- Holds a soft lithium pack, 34 x 75 x 27 mm and 150 g, on the floor of a small robot.
- Datum: the floor's upper face below the pack's centre; y along the pack's 75 mm, z up.
- The pack lies on foam that lifts it 2 mm. It needs foam above and at its sides too: 3 mm thick, squeezed to 2 mm.
- M3 threads in the floor at y ±48.5, x 0, reached from above.
- It comes in from above, through an opening 109 mm long in y. Beyond y ±48 that opening is only 19 mm wide.
- Leads cross above at z 35. Connectors stand 24 mm from the centre in x.
- Load: up to 5 N in any direction in a hard stop; the pack must also stay put upside down.
- 2,000 a year; the pack is changed every few years.

A soft pack must be held on all sides without being pinched, so the strap is a rigid frame and the foam does the holding. I cut it from 1.5 mm aluminium 5052-H32 by laser and fold it, which needs no form tool for 2,000 pieces.

A band 16 mm wide runs over the pack's length, narrow enough for the 19 mm opening. Its underside is at z 31: 27 mm of pack and 2 mm of foam below and above. The top is at z 32.5, under the leads. The legs stand 2 mm off the pack's ends, and 14 mm feet take the two screws. Over the feet it is 107 mm long, so it passes the opening.

Two cross arms, 10 mm wide at y ±20, fold down 13 mm over the pack's long sides, again with 2 mm for foam. They reach 20.5 mm from the centre, clear of the connectors.

The part in build123d (millimetres):

```python
"""Battery strap. A hat over the pack's length, with two arms that hold its sides"""

from build123d import *

SHEET, BEND_R = 1.5, 1.5
M3_CLEAR = 3.4
PACK = (34, 75, 27)
PAD = (16, 60, 3)
PAD_SQUEEZE = 1
STRAP_W, STRAP_H, STRAP_PLAY, FOOT_L = 16, PACK[2] + 2 * (PAD[2] - PAD_SQUEEZE), PAD[2] - PAD_SQUEEZE, 14
ARM_W, ARM_Y, LIP_H = 10, 20, 13
STRAP_SCREW_Y = PACK[1] / 2 + STRAP_PLAY + 9
SIDES = (1, -1)

leg, lip, top = PACK[1] / 2 + STRAP_PLAY, PACK[0] / 2 + STRAP_PLAY, STRAP_H + SHEET
toe = leg + FOOT_L
with BuildPart() as strap:
    with BuildSketch(Plane.YZ) as hat:
        half = [(leg + SHEET, top), (leg + SHEET, SHEET), (toe, SHEET), (toe, 0), (leg, 0), (leg, STRAP_H)]
        Polygon(*half, *[(-y, z) for y, z in half[::-1]], align=None)
        for corners, r in (((half[0], half[4]), BEND_R + SHEET), ((half[1], half[5]), BEND_R)):
            fillet([hat.vertices().sort_by_distance((s * y, z, 0))[0] for y, z in corners for s in SIDES], r)
    extrude(amount=STRAP_W / 2, both=True)
    with BuildSketch(*[Plane.XZ.offset(s * ARM_Y) for s in SIDES]):
        with Locations((0, top - LIP_H)):
            RectangleRounded(2 * (lip + SHEET), 2 * LIP_H, BEND_R + SHEET)
            RectangleRounded(2 * lip, 2 * (LIP_H - SHEET), BEND_R, mode=Mode.SUBTRACT)
            Rectangle(4 * lip, LIP_H, align=(Align.CENTER, Align.MAX), mode=Mode.SUBTRACT)
    extrude(amount=ARM_W / 2, both=True)
    with GridLocations(0, 2 * STRAP_SCREW_Y, 1, 2):
        Hole(M3_CLEAR / 2, SHEET)

result = strap.part
```
